We need one half of a toy car's gear and motor housing, 100,000 a year. Datum: output shaft centre on the joint plane z 0, with x toward the rear, y up to the deck and z outward.

- Motor along x, axis at y 0, z 0: 20 mm can, 15 mm over flats, 25 long, front face at x −29.6. Bosses 6 and 10 mm across. Tags reach y 12.4 at x −52.6; two 1.2 mm leads run from them toward the rear.
- Output shaft eyelet: 4 mm barrel, 3.5 long, flange on z 16.3. Load 27 N.
- Fixed gear shaft: 3 mm, at x −12.5, ending at z 14. A spacer on it bears at z 11.
- Gears: up to 9.9 mm radius round both shafts.
- Frame posts: faces at y 15, 3 mm screws at x −9.2, z 19.3.
- The other half's 3 mm screws enter at (−25, 10), (−25, −7.5) and (10.8, −10.8), 9.5 mm deep. Round each screw that half has a recess 4.8 mm across and 1.2 mm deep.

The next part on the output shaft starts at z 16.8. Block edges slide along the underside.

Splitting the housing on the plane of the motor's axis lets everything drop in from one side, and lets the half leave a mould with one slide. The slide comes from above: it makes the ear's screw hole, which runs along y, and the box's top between ear and joint, which the ear would otherwise trap. I choose ABS, injection moulded, with 1.6 mm walls.

The motor lies in a bed that follows its can and flats with 0.05 mm of room, so the flats stop it from turning. A hood covers the tags, and a notch in its back lets the leads out. The fixed shaft stands in a hexagonal seat 2.92 mm across flats, which grips it without play. The boss round that seat ends at z 11 and takes the spacer's thrust.

The two front screw posts run out into the corners of the box, which leaves no thin steel in the core. A 1 mm spigot on each of the three posts locates the other half. An ear 2 mm thick lies flat on the frame's post. The motor pod's underside is within 0.2 mm of the gear box's, so a block's edge finds no ledge between them.

The part in FreeCAD (millimetres):

```python
"""Near case."""

import math
import FreeCAD as App
import Part
from FreeCAD import Vector

PIVOT_X, PIVOT_Z = 89.5, -19  # the output shaft, from a frame's axle: along its deck and square to it
DRAFT, SEAT_DRAFT, BLEND = 1, 0.6, 0.5
LEAN, SEAT_LEAN = (math.tan(math.radians(angle)) for angle in (DRAFT, SEAT_DRAFT))
LEAD_IN = 0.3
EYELET_LENGTH = 3.5
EYELET_SEAT = 3.96  # a light push fit: an eyelet is captive between its flange and the next hub
SCREW_PILOT = 2.4
SCREW_CLEAR = 3.2
BOSS_D = 6
SILL_Z = -4
POST_X = 80.3
POST_Y = 19.3
WIRE_D = 1.2
MODULE = 0.5
SMALL_TEETH = 12
LARGE_TEETH = 38
GEAR_CENTRES = MODULE * (SMALL_TEETH + LARGE_TEETH) / 2
CROWN_ROOT_Y = 2.85
CROWN_PLATE = 1.6
THRUST_PLAY = 0.05
PIN_SHAFT_L = 28
GEAR_SPACER_L = 6.5
SPACER_Y = CROWN_ROOT_Y + CROWN_PLATE + THRUST_PLAY + GEAR_SPACER_L  # the crown's back bears on the spacer, and that on the near half's boss
MOTOR_D = 20
MOTOR_FLATS = 15
MOTOR_L = 25
MOTOR_NOSE_D = 6
MOTOR_TAIL_D = 10
MOTOR_PLAY = 0.1
MOTOR_X = -29.6  # its front face, from the output shaft
SEAT_Y, EAR_T = SILL_Z - PIVOT_Z, 2
CASE_R, CASE_TOP_Y, CASE_FRONT_X, CASE_WALL = 12, 14.5, MOTOR_X + MOTOR_PLAY, 1.6
CASE_SHOULDER_X, CASE_SHOULDER_ANGLE = 4, 35
CASE_HALF, CASE_NARROW_HALF, FLARE_FROM_X, FLARE_TO_X = 16.3, 15.1, -11.5, -6
EAR_FROM_X, EAR_TO_X, EAR_IN_Z, EAR_OUT_Z = -15, 2, 12, 23
POD_X, POD_HALF_H, POD_HALF, POD_CHAMFER = -56.6, 11.8, 9.3, 3.5  # its underside runs on into the gear box's, with no step for an edge to catch
HOOD_X, HOOD_HALF, LEAD_NOTCH = -42.5, 5.6, 1.1  # a hood covers the motor's tags, and a notch in its back pinches both leads
CASE_SCREWS = ((-25, 10), (-25, -7.5), (10.8, -10.8))
SPIGOT_D = 4.6
SPIGOT_H = 1
CASE_TAB_H = 10.5
PEEP_X, PEEP_L, PEEP_HALF = -12, 12, 9  # an opening over the gears, under the deck
PIN_BOSS_D, PIN_SEAT = 5.2, 2.92  # the round shaft stands without play between the flats of a hexagonal seat


def polar(r, degrees):
    return (r * math.cos(math.radians(degrees)), r * math.sin(math.radians(degrees)))


def polygon(points):
    """A flat face with these corners."""
    return Part.Face(Part.makePolygon(points + points[:1]))


def box_outline(x, y, z, inset=0):
    """A rectangle in plan, between the limits given for x and y, moved inward by the inset."""
    left, right = x[0] + inset, x[1] - inset
    low, high = y[0] + inset, y[1] - inset
    points = [Vector(left, low, z), Vector(right, low, z), Vector(right, high, z), Vector(left, high, z)]
    return Part.makePolygon(points + points[:1])


def round_outline(corners, z, inset=0):
    """Tangent arcs (x, y, radius, from, to) in plan and the lines between them, moved inward by the inset."""
    arcs = [Part.makeCircle(r - inset, Vector(x, y, z), Vector(0, 0, 1), a, b) for x, y, r, a, b in corners]
    edges = []
    for arc, following in zip(arcs, arcs[1:] + arcs[:1]):
        edges.append(arc)
        start = arc.valueAt(arc.LastParameter)
        end = following.valueAt(following.FirstParameter)
        if start.distanceToPoint(end) > 1e-6:
            edges.append(Part.makeLine(start, end))
    return Part.Wire(edges)


def blade(side, thick):
    """A side outline (x, z) carried across y: so thick at the height 0, and drafted upward from there."""
    start, end = -1, max(z for _, z in side) + 1
    half = [thick / 2 - z * LEAN for z in (start, end)]
    reach = max(abs(x) for x, _ in side) + 1
    web = polygon([Vector(x, -thick, z) for x, z in side]).extrude(Vector(0, 2 * thick, 0))
    taper = polygon([
        Vector(-reach, -half[0], start),
        Vector(-reach, half[0], start),
        Vector(-reach, half[1], end),
        Vector(-reach, -half[1], end),
    ]).extrude(Vector(2 * reach, 0, 0))
    return web.common(taper)


def drafted_box(x, y, start, end, lean=LEAN):
    """A rectangle in plan carried from the height start to the height end, narrowing by the draft."""
    return Part.makeLoft([box_outline(x, y, start), box_outline(x, y, end, abs(end - start) * lean)], True, True)


def drafted(corners, start, end, inset=0):
    """A rounded plan outline carried from the height start to the height end, narrowing by the draft."""
    far_inset = inset + abs(end - start) * LEAN
    return Part.makeLoft([round_outline(corners, start, inset), round_outline(corners, end, far_inset)], True, True)


def post(d, start, end):
    """A round boss, d across at the height start, drafted toward the height end."""
    height = abs(end - start)
    way = math.copysign(1, end - start)
    return Part.makeCone(d / 2, d / 2 - height * LEAN, height, Vector(0, 0, start), Vector(0, 0, way))


def bore(d, mouth, end, kind="round", lean=0):
    """A hole from the height mouth to the height end, d across at its end, with a lead-in."""
    length = abs(end - mouth)
    start, way = Vector(0, 0, mouth), Vector(0, 0, math.copysign(1, end - mouth))
    wide = d + 2 * length * lean
    if kind == "hexagon":
        points = [Vector(*polar(d / 2 / math.cos(math.radians(30)), 60 * i), mouth) for i in range(6)]
        hole = polygon(points).extrude(way * length)
    elif lean:
        hole = Part.makeCone(wide / 2, d / 2, length, start, way)
    else:
        hole = Part.makeCylinder(d / 2, length, start, way)
    radii = (wide / 2 + LEAD_IN * (1 if kind == "round" else 1.4), d / 2 - 0.1)
    return hole.fuse(Part.makeCone(radii[0], radii[1], radii[0] - radii[1], start, way))


def pilot(d, mouth, end):
    """A drafted hole for a tapping screw, d across half-way down."""
    return bore(d - abs(end - mouth) * SEAT_LEAN, mouth, end, lean=SEAT_LEAN)


def screw_ear(left, right, root, tip):
    """An ear that lies flat against a frame's screw post; its underside is drafted from root to tip."""
    under = SEAT_Y - EAR_T - (abs(POST_Y - root) - 1) * SEAT_LEAN
    ear = drafted_box((left, right), (under, SEAT_Y + 1), root, tip, SEAT_LEAN)
    ear = ear.cut(Part.makeBox(right - left + 2, 5, tip - root + 2, Vector(left - 1, SEAT_Y, root - 1)))
    hole = bore(SCREW_CLEAR, SEAT_Y, 0).rotated(Vector(0, 0, 0), Vector(1, 0, 0), -90)
    return ear.cut(hole.translated(Vector(POST_X - PIVOT_X, 0, POST_Y)))


def case_body(inset=0):
    """The outside of one half's gear box; with an inset, the room in it."""
    r = CASE_WALL + 0.8
    shoulder = polar(CASE_R, CASE_SHOULDER_ANGLE)
    # The slope from the shoulder to the top: the direction it faces, and its distance from the shaft
    slope = math.degrees(math.atan2(shoulder[0] - CASE_SHOULDER_X, CASE_TOP_Y - shoulder[1]))
    flat = CASE_R * math.cos(math.radians(slope - CASE_SHOULDER_ANGLE))
    turn = slope - math.degrees(math.acos((flat - r) / (CASE_R - r)))
    top_x = (flat - r - (CASE_TOP_Y - r) * math.sin(math.radians(slope))) / math.cos(math.radians(slope))
    side_view = [
        (0, 0, CASE_R, -90, turn),
        (*polar(CASE_R - r, turn), r, turn, slope),
        (top_x, CASE_TOP_Y - r, r, slope, 90),
        (CASE_FRONT_X + r, CASE_TOP_Y - r, r, 90, 180),
        (CASE_FRONT_X + r, r - CASE_R, r, 180, 270),
    ]
    box = drafted(side_view, 0, CASE_HALF - inset, inset)
    flare = [
        (POD_X, CASE_NARROW_HALF - inset),
        (FLARE_FROM_X, CASE_NARROW_HALF - inset),
        (FLARE_TO_X, CASE_HALF - inset),
        (FLARE_TO_X, 2 * CASE_HALF),
        (POD_X, 2 * CASE_HALF),
    ]
    box = box.cut(polygon([Vector(x, -2 * CASE_TOP_Y, z) for x, z in flare]).extrude(Vector(0, 4 * CASE_TOP_Y, 0)))
    # All round the outer face, but not the two creases across it
    corners = []
    for edge in box.Edges:
        c = edge.CenterOfMass
        crease = FLARE_FROM_X - 0.1 < c.x < FLARE_TO_X + 0.1 and abs(c.y) < CASE_R / 2
        if c.z > CASE_NARROW_HALF - inset - 0.1 and not crease:
            corners.append(edge)
    return box.makeFillet(BLEND if inset else 2 * BLEND, corners)


def case_rooms():
    """What is hollow in one half: gear room, motor bed, seats of the motor's two bosses, the hood's room and notch, the window over the gears."""
    front, back = MOTOR_X + MOTOR_PLAY, MOTOR_X - MOTOR_L - MOTOR_PLAY
    deep = MOTOR_FLATS / 2 + MOTOR_PLAY / 2
    bed = Part.makeCylinder(MOTOR_D / 2 + MOTOR_PLAY / 2, -POD_X, Vector(0, 0, 0), Vector(-1, 0, 0))
    bed = bed.common(blade([(back - deep * LEAN, 0), (front, 0), (front - MOTOR_PLAY, deep), (back, deep)], 2 * MOTOR_D))
    seats = [
        Part.makeCylinder(d / 2 + MOTOR_PLAY / 2, 3 * CASE_WALL, Vector(x + 1.5 * CASE_WALL, 0, 0), Vector(-1, 0, 0))
        for x, d in ((MOTOR_X, MOTOR_NOSE_D), (back, MOTOR_TAIL_D))
    ]
    hood = drafted_box((back + 0.3, HOOD_X - CASE_WALL), (MOTOR_D / 2 - 2, CASE_TOP_Y - CASE_WALL + 0.2), 0, HOOD_HALF - CASE_WALL)
    notch = drafted_box((HOOD_X - 2 * CASE_WALL, HOOD_X + 0.5), (POD_HALF_H, POD_HALF_H + LEAD_NOTCH), 0, WIRE_D + 0.1)
    peep = drafted_box((PEEP_X - PEEP_L / 2, PEEP_X + PEEP_L / 2), (CASE_TOP_Y - 2 * CASE_WALL, CASE_TOP_Y + 0.4), 0, PEEP_HALF)
    return [case_body(CASE_WALL), bed, *seats, hood, notch, peep]


def case_shell(thrust):
    """What both halves share; the round shaft's boss ends thrust from the parting."""
    pod = drafted_box((POD_X, CASE_FRONT_X + 1), (-POD_HALF_H, POD_HALF_H), 0, POD_HALF)
    long_edges = [e for e in pod.Edges if e.CenterOfMass.z > POD_HALF - 0.1 and abs(e.CenterOfMass.y) > 1]
    shell = pod.makeChamfer(POD_CHAMFER, long_edges)
    shell = shell.fuse(drafted_box((POD_X, HOOD_X), (0, CASE_TOP_Y), 0, HOOD_HALF)).removeSplitter()
    shell = shell.fuse(case_body()).removeSplitter()
    shell = shell.fuse(screw_ear(EAR_FROM_X, EAR_TO_X, EAR_IN_Z, EAR_OUT_Z)).removeSplitter()
    for room in case_rooms():
        shell = shell.cut(room)
    # Seats of the output shaft's eyelet and of the round shaft
    shell = shell.fuse(post(BOSS_D + 1, CASE_HALF - 1, CASE_HALF - EYELET_LENGTH))
    shell = shell.cut(bore(EYELET_SEAT, CASE_HALF, 0))
    pin = Vector(-GEAR_CENTRES, 0, 0)
    shell = shell.fuse(post(PIN_BOSS_D, CASE_NARROW_HALF - 1, thrust).translated(pin))
    shell = shell.cut(bore(PIN_SEAT, thrust, PIN_SHAFT_L / 2 + 0.1, kind="hexagon").translated(pin))
    return shell.removeSplitter()


def case_tab(height):
    """The screw tab behind the gear box."""
    x, y = CASE_SCREWS[2]
    tab = post(BOSS_D + 0.2, 0, height).translated(Vector(x, y, 0))
    reach = math.hypot(x, y)
    web = blade([(CASE_R - 1, 0), (reach, 0), (reach, height), (CASE_R - 1, height)], BOSS_D - 2)
    return tab.fuse(web.rotated(Vector(0, 0, 0), Vector(0, 0, 1), math.degrees(math.atan2(y, x))))


case = case_shell(SPACER_Y)
# The two front screw posts run out into their corners
inside = case_body(CASE_WALL / 2)
for x, y in CASE_SCREWS[:2]:
    r = BOSS_D / 2
    cx, cy = x - r, y + math.copysign(r, y)
    corners = [
        (cx + r, cy + r, r, 0, 90),
        (cx - r, cy + r, r, 90, 180),
        (cx - r, cy - r, r, 180, 270),
        (cx + r, cy - r, r, 270, 360),
    ]
    case = case.fuse(drafted(corners, CASE_NARROW_HALF - 1, 0).common(inside))
case = case.fuse(case_tab(CASE_TAB_H)).removeSplitter()
for x, y in CASE_SCREWS:
    case = case.fuse(post(SPIGOT_D, 0, -SPIGOT_H).translated(Vector(x, y, 0)))
    case = case.cut(pilot(SCREW_PILOT, -SPIGOT_H, CASE_NARROW_HALF).translated(Vector(x, y, 0)))

result = case.removeSplitter()
Part.show(result)
```
